Each side of a hand-tilted screen turns on a stack of parts against a fixed arm, and this part is the spindle that the stack turns on and that keeps it squeezed. Outward from the arm's face come a nylon washer of 2 mm, the screen's ear of 1.9 mm with a 10.2 mm hole, another 2 mm nylon washer, a 2 mm steel washer and three disc springs, which press with about 500 N when each is flattened to 1.1 mm; washers and springs have bores of 10.2 to 10.5 mm. The arm has an M5 thread on the axis. The squeeze must not depend on how hard the fitter tightens, and one side may have to carry a 290 N downward load alone. Two per robot make 100 a year.

The squeeze should come from a length, not from a torque wrench. So the bush is screwed hard against the arm, and its barrel sets the springs: 2 + 1.9 + 2 + 2 + 3 x 1.1 = 11.2 mm from the arm to the flange.

I turn it from 303 stainless bar, which cuts cleanly and does not rust where the coating of a plated part would rub off. One set-up gives barrel, flange and bore before parting off, so the flange is square to the barrel.

The barrel is 10 mm, a running fit in the ear. The flange is 16 mm across and 3 mm thick, and presses on the inner edge of the last spring. A 5.2 mm bore passes the M5 screw. Between bore and barrel 2.4 mm of wall remain, and 290 N close to the arm hardly loads it.

The part in CadQuery (millimetres):

```python
"""Pivot bush. Screwed down tight on the arm."""

import cadquery as cq

HOLDER_T = 1.9
EDGE = 0.5
PIVOT_WASHER = (10.5, 20, 2)
DISC_H = 1.1
DISCS = 3
BARREL_D = 10
PIVOT_FLANGE = (16, 3)
PIVOT_BORE = 5.2

EAR_FACE = PIVOT_WASHER[2] + HOLDER_T
DISCS_AT = EAR_FACE + 2 * PIVOT_WASHER[2]
BARREL_L = DISCS_AT + DISCS * DISC_H

bush = (
    cq.Workplane("XY")
    .circle(BARREL_D / 2)
    .extrude(BARREL_L)
    .faces("<Z")
    .edges()
    .chamfer(EDGE)
    .faces(">Z")
    .workplane()
    .circle(PIVOT_FLANGE[0] / 2)
    .extrude(PIVOT_FLANGE[1])
    .edges(cq.selectors.RadiusNthSelector(-1))
    .chamfer(EDGE)
    .faces(">Z")
    .workplane()
    .hole(PIVOT_BORE)
)

result = bush
```
